A drag chain brings cables and tubes to the moving bridge of a desktop gantry. Its fixed end needs a support above the bridge's path.

Datum: deck top at the middle of its front edge; x right, y back, z up, in mm.

- Chain: 42 wide, centred on x 316. Its end lug rests at z 156 on two M3 screws at x 306 and 326, y 606. From there the chain runs straight forward and should be borne for the first 150 or so.
- Deck: M4 threads at x 383, y 623 and 651.
- The bridge sweeps below, up to z 151.5 and out to x 344 (346 under z 90, 347 under z 76).
- A film take-up fills the room outside x 340 up to z 152, ahead of y 609.
- Cables and tubes climb to the chain from behind the deck and must be tied on.

The chain and its lines weigh about 5 N, their middle up to 350 ahead of the deck screws. 300 a year.

The only free way down to the deck is outside the bridge and behind the take-up. So the shelf hangs forward from a post that is 46 mm wide, from y 614 to 660, and stands at x 369.

One piece of 3 mm DC01 does it all, laser cut, bent four times and powder coated: lip, shelf, ramp, post and foot. The shelf's underside is at z 153, which leaves the bridge 1.5 mm while the shelf is unloaded. The ramp starts at x 345 and meets the post at z 134.

The overhanging chain twists the ramp: 5 N x 350 mm over 46 x 3² / 3 mm³ gives 13 MPa, which is little for steel. Where the lip ends, at y 614, the chain bends flat sheet only 40.5 mm wide: 5 N x 327 mm over 40.5 x 3² / 6 mm³ gives 27 MPa, still little.

The twist also makes the shelf sag. Over the 60 mm of sheet from the chain's middle line to the post, 1750 N mm x 60 mm / (80 000 MPa x 46 x 3³ / 3 mm⁴) gives 0.0032 rad. At the shelf's front end, 215 mm ahead of the post's middle, that is about 0.7 mm. The bridge keeps about 0.8 mm, so the drawing must hold the height of the underside to ±0.5 mm.

Ahead of the post the shelf is 47 mm wide and runs forward to y 422. A lip 13 mm high along its inner edge stiffens it and keeps the chain on. The lug's M3 threads are cut straight in the 3 mm sheet. Cable ties go round the bare post and the middle of the ramp. None may go round the flat strip behind the shelf: the bridge passes under that too, and a tie 1 mm thick would leave it 0.5 mm at most.

The model, in OpenSCAD:

```openscad
// Y chain shelf.

$fn = 96;
eps = 0.01;

CHAIN_W = 42;
CHAIN_FOOT_T = 2;
CHAIN_SCREW_X = 20;
CHAIN_SCREW_D = 3;
CHAIN_SCREW_L = 5;
CHAIN_SCREW_PITCH = 0.5;
Y_CHAIN_X = 316;
Y_CHAIN_TOP = 156;
Y_CHAIN_FIXED = 586;
SHELF_X0 = 290;
SHELF_X1 = 369;
SHELF_Y0 = 422;
SHELF_Y1 = 660;
SHELF_POST_Y = 614;
SHELF_T = 3;
SHELF_KNEE = [345, 134];
SHELF_SCREW_CLEARANCE = 4.5;
SHELF_SCREW_L = 10;

under = Y_CHAIN_TOP - SHELF_T;
edge = Y_CHAIN_X + CHAIN_W / 2;
toe = SHELF_X1 + 22;

function xy(p) = [p.x, p.y];
function unit(v) = v / norm(v);

// The points of an arc of radius r that rounds the corner p between a and b.
function rounded(a, p, b, r) =
    let (
        u = unit(a - p),
        v = unit(b - p),
        half = acos(u * v) / 2,
        centre = p + unit(u + v) * r / sin(half),
        from = p + u * r / tan(half) - centre,
        start = atan2(from.y, from.x),
        sweep = sign(cross(p - a, b - p)) * (180 - 2 * half),
        steps = max(2, ceil($fn * abs(sweep) / 360))
    )
    [for (i = [0 : steps]) centre + r * [cos(start + sweep * i / steps), sin(start + sweep * i / steps)]];

// A face through corners [u, v, radius]; radius 0 is a sharp corner.
module outline(corners) {
    n = len(corners);
    polygon([
        for (i = [0 : n - 1])
            let (p = corners[i])
            each p[2] == 0
                ? [xy(p)]
                : rounded(xy(corners[(i + n - 1) % n]), xy(p), xy(corners[(i + 1) % n]), p[2])
    ]);
}

// The corners of a bent sheet that lies left of the path; a bend's inside radius is t.
function folded(path, t) =
    let (
        n = len(path),
        ways = [for (i = [0 : n - 2]) unit(path[i + 1] - path[i])],
        before = [for (i = [0 : n - 1]) ways[max(i - 1, 0)]],
        after = [for (i = [0 : n - 1]) ways[min(i, n - 2)]],
        turns = [for (i = [0 : n - 1]) sign(cross(before[i], after[i]))],
        near = [for (i = [0 : n - 1])
            [path[i].x, path[i].y, turns[i] == 0 ? 0 : turns[i] > 0 ? 2 * t : t]],
        far = [for (i = [n - 1 : -1 : 0])
            let (
                a = before[i],
                b = after[i],
                p = path[i] + [-a.y - b.y, a.x + b.x] * t / (1 + a * b)
            )
            [p.x, p.y, turns[i] == 0 ? 0 : turns[i] > 0 ? t : 2 * t]]
    )
    concat(near, far);

// A hole from a seat down along -z.
module drill(d, seat, depth) {
    translate([seat.x, seat.y, seat.z - depth])
        cylinder(d = d, h = depth + eps);
}

module y_chain_shelf() {
    difference() {
        translate([0, SHELF_Y1, 0])
            rotate([90, 0, 0])
                linear_extrude(SHELF_Y1 - SHELF_Y0)
                    outline(folded([
                        [SHELF_X0, Y_CHAIN_TOP + 13],
                        [SHELF_X0, under],
                        [SHELF_KNEE[0], under],
                        [SHELF_X1, SHELF_KNEE[1]],
                        [SHELF_X1, 0],
                        [toe, 0]
                    ], SHELF_T));

        // only the post's width reaches down to the foot
        translate([0, 0, -eps])
            linear_extrude(Y_CHAIN_TOP + 2 * eps)
                outline([
                    [edge, SHELF_Y0 - eps, 0],
                    [toe + eps, SHELF_Y0 - eps, 0],
                    [toe + eps, SHELF_POST_Y, 0],
                    [edge, SHELF_POST_Y, 3]
                ]);

        // notch in the lip beside the post
        translate([SHELF_X0 - eps, SHELF_POST_Y, under - eps])
            cube([2 * SHELF_T + 0.5 + eps, SHELF_Y1 - SHELF_POST_Y + eps, SHELF_T + 13 + 2 * eps]);

        // clearance holes in the foot
        for (y = [SHELF_POST_Y + 9, SHELF_Y1 - 9])
            drill(SHELF_SCREW_CLEARANCE, [SHELF_X1 + 14, y, SHELF_T], SHELF_SCREW_L);

        // tapped holes for the chain's fixed end
        for (s = [-1, 1])
            drill(CHAIN_SCREW_D,
                  [Y_CHAIN_X + s * 10, Y_CHAIN_FIXED + CHAIN_SCREW_X, Y_CHAIN_TOP + CHAIN_FOOT_T],
                  CHAIN_SCREW_L + 3 * CHAIN_SCREW_PITCH);
    }
}

y_chain_shelf();
```
